Under each driven wheel's mounting in a small indoor car, one part must tie four leg tabs and two upright plates together from below. Take x from the car's midplane and y from the wheel's axis. The legs belong to two 3 mm plates at y = -19.5 to -16.5 and 16.5 to 19.5; their tabs span x = 30.5 to 39 and 43 to 49.5, reach 6 mm down, and have a barb near the tip, at x = 30.5, that catches 3.25 mm below the legs' shoulders. The uprights, 3 mm thick with inner faces at x = 36.5 and 63.5, have tabs 16 mm wide, centred on the axis. A motor lug, 5 mm wide at x = 25.9 to 28.4, ends 0.3 mm above the shoulders' level. The inner upright presses down with about 2 N, the wheel's inner ring begins at x = 72, its keys stand in to x = 70, and the yearly need is 2,000.

The barbs catch 3.25 mm below the shoulders, so a 3 mm sheet snaps on with 0.25 mm to spare. Plywood, laser-cut, needs no other work.

Six slots take the tabs. Each is 0.08 mm shorter than its tab, so that it grips lengthwise. The plate runs 3 mm past the leg slots in front and behind, and keeps 4.5 mm of wood inside x = 30.5, where the barbs bear.

The motor's lug would hang only 0.3 mm above a closed plate, so the inner edge has a notch 27 mm wide that runs out to x = 33.5. This still leaves 3 mm of wood to the inner upright's slot and to the legs' slots.

A nose 36 mm wide carries the outer upright and ends at x = 69, 3 mm short of the wheel's ring and 1 mm short of its keys. The outline is the same in front of the axis as behind it, so one piece fits both sides of the car.

The part in FreeCAD (millimetres):

```python
"""Rear pod foot.

The solid's x = 0 lies 36.5 mm from the car's midplane, at the inner upright's inner face; y = 0 is under the wheel's axis, and z = 0 is the underside.
"""

import math
import FreeCAD as App
import Part
from FreeCAD import Vector

T = 3  # sheets sanded to +-0.1; slots are cut to the thickness measured on each batch
GRIP = 0.08  # a mortise is this much shorter than its tab
BEARING_X, CHEEK_X = 63.5, 36.5  # inner faces
REAR_CROSS_Y = (-19.5, 16.5)
FOOT_TABS = [(30.5, 39), (43, 49.5)]
POD_X, POD_NOSE, FOOT_X, FOOT_RIM = 69, 18, (26, 53), 3
BEARING_TAB = (-8, 8)


def outline(corners):
    """A sheet whose outline is a polygon with rounded corners."""
    points, turns = [Vector(c[0], c[1], 0) for c in corners], []
    for corner, before, here, after in zip(corners, points[-1:] + points, points, points[1:] + points[:1]):
        if len(corner) == 2:
            turns.append([here])
            continue
        back, on = (before - here).normalize(), (after - here).normalize()
        half, radius = back.getAngle(on) / 2, corner[2]
        turns.append([here + back * (radius / math.tan(half)),
                      here + (back + on).normalize() * (radius / math.sin(half) - radius),
                      here + on * (radius / math.tan(half))])
    edges = []
    for turn, following in zip(turns, turns[1:] + turns[:1]):
        if len(turn) == 3:
            edges.append(Part.Arc(*turn).toShape())
        if (following[0] - turn[-1]).Length > 1e-6:
            edges.append(Part.LineSegment(turn[-1], following[0]).toShape())
    return Part.Face(Part.Wire(edges)).extrude(Vector(0, 0, T))


def window(us, vs, radius=0):
    corners = [(us[0], vs[0]), (us[1], vs[0]), (us[1], vs[1]), (us[0], vs[1])]
    return outline([(*c, radius) for c in corners] if radius else corners)


def layer(start, thick=T):
    return (start, start + thick)


def tight(span):
    return (span[0] + GRIP / 2, span[1] - GRIP / 2)


def mortise(us, vs):
    """A slot as wide as the sheet, whose two ends grip its tab."""
    return window(*((tight(us), vs) if us[1] - us[0] > vs[1] - vs[0] else (us, tight(vs))))


cross_ys = REAR_CROSS_Y
motor = True

back, front = cross_ys[0] - FOOT_RIM, cross_ys[1] + T + FOOT_RIM
plate = outline([(FOOT_X[0], back, 2), (FOOT_X[1], back, 2), (FOOT_X[1], -POD_NOSE, 1), (POD_X, -POD_NOSE, 3),
                 (POD_X, POD_NOSE, 3), (FOOT_X[1], POD_NOSE, 1), (FOOT_X[1], front, 2), (FOOT_X[0], front, 2)])
for y in cross_ys:
    for us in FOOT_TABS:
        plate = plate.cut(mortise(us, layer(y)))
for x in (CHEEK_X, BEARING_X):
    plate = plate.cut(mortise(layer(x), BEARING_TAB))
if motor:
    plate = plate.cut(window((0, CHEEK_X - FOOT_RIM), (cross_ys[0] + T + FOOT_RIM, cross_ys[1] - FOOT_RIM), 2))  # open under the gearbox

result = plate.translated(Vector(-CHEEK_X, 0, 0))
Part.show(result)
```
